Restaurants put their own round sticker, 70 mm across, on the front of a serving robot. This part gives it a raised white field on a coloured cone-shaped cover. The cover is ABS, 3 mm thick, with a 50.4 mm round hole, cut level from the front and centred 353 mm above the floor; its outside radius is 206 mm at that height, and it leans back there by about 24 degrees. The part carries no load but is wiped daily and must not be easy to pick off, so no gap should show round its edge. One goes on each robot, 3,000 a year.

Seen from the front, the field is 89 mm wide and 82 mm high with 36 mm corners; up the slope it measures about 89 mm. This leaves a margin round the sticker. It is moulded in ABS like the cover, so the two expand alike and one adhesive suits both.

The plate is about 2 mm thick, and its back follows the cover's curve with a 0.05 mm bond line. The edge therefore lies close all round, and the plate's lean on its spigot shows which way up it goes.

A ring-shaped spigot locates it in the hole, with about 0.25 mm of play at the bottom and 0.5 mm at the top. It reaches 1 mm past the inside of the cover. Where it meets the plate, its wall is 1.1 mm thick at the bottom and 0.7 mm at the top, enough for a spigot that only locates. Above about 60% of the plate, or 1.2 mm, a sink mark is likely on the face, here a ring under the sticker; a sturdier wall of 1.8 mm would be 0.6 mm over that. The spigot tapers, and the part is drawn along it, so the mould needs no slide.

CAD program (build123d, mm):

```python
"""Badge."""

import functools
from build123d import *

WALL = 3  # the cover's thickness
GLUE = 0.05  # bond line
DECK_T = 4.76
PLATE_T = 6.35
FAR = 300  # beyond every shell
UP = (Align.CENTER, Align.CENTER, Align.MIN)
PLATE_Z = 70  # the first of the levels, up from the floor, that give the cover's top
LOWER_POST_L = 129
UPPER_POST_L = 226
PLATE_TOP = PLATE_Z + PLATE_T
MID_Z = PLATE_TOP + LOWER_POST_L
MID_TOP = MID_Z + DECK_T
UPPER_Z = MID_TOP + UPPER_POST_L
CONE_TOP = UPPER_Z
CONE = ((243, 250), (228, 300), (204, 357), (174, CONE_TOP))
BADGE_W, BADGE_H, BADGE_CORNER, BADGE_Z, BADGE_T, BADGE_SPIGOT = 89, 82, 36, 353, 2, 50


@functools.cache
def lobe(profile, inset=0):
    """The solid inside a smooth profile, or inside one that lies so much further in. Open ends run 5 mm on."""
    closed = profile[-1][0] == 0
    points = [Vector(p) for p in profile]
    curve = Edge.make_spline(points, [(points[1] - points[0]).normalized(), Vector(-1, 0)], scale=False) if closed else Edge.make_spline(points)
    steps = 3 * len(profile)
    points = [curve @ (k / steps) + (curve % (k / steps)).rotate(Axis.Z, 90) * inset for k in range(steps + 1)]
    points = [points[0] - (curve % 0) * 5, *points] + ([] if closed else [points[-1] + (curve % 1) * 5])
    with BuildPart() as part:
        with BuildSketch(Plane.XZ.rotated((0, 0, 180))):
            with BuildLine():
                add(Edge.make_spline(points, [curve % 0, curve % 1], scale=False))
                Polyline(points[0], (0, points[0].Y), *([] if closed else [(0, points[-1].Y)]), points[-1])
            make_face()
        revolve(axis=Axis.Z)
    return part.part


def layer(profile, outer, inner, region):
    """What lies between two depths under a lobe's surface, inside a region."""
    with BuildPart() as part:
        add(region)
        add(lobe(profile, outer), mode=Mode.INTERSECT)
        add(lobe(profile, inner), mode=Mode.SUBTRACT)
    return part.part


def frontal(width, height, corner, z):
    """A rounded rectangle, drawn forward from 100 mm ahead of the middle of the robot."""
    with BuildPart() as part:
        with BuildSketch(Plane.XZ.offset(100)):
            with Locations((0, z)):
                RectangleRounded(width, height, corner)
        extrude(amount=FAR - 100)
    return part.part


with BuildPart() as tube:
    with Locations(Location((0, -CONE[0][0], BADGE_Z), (-90, 0, 0))):
        Cone(BADGE_SPIGOT / 2 + 0.3, BADGE_SPIGOT / 2 - 0.6, 70, align=UP)
        Cone(BADGE_SPIGOT / 2 - 1.4, BADGE_SPIGOT / 2 - 0.8, 70, align=UP, mode=Mode.SUBTRACT)  # leaves a thin wall, against sink marks on the face
with BuildPart() as badge:
    add(layer(CONE, -BADGE_T, -GLUE, frontal(BADGE_W, BADGE_H, BADGE_CORNER, BADGE_Z)))
    add(layer(CONE, -1, WALL + 1, tube.part))  # spigot

result = badge.part
```
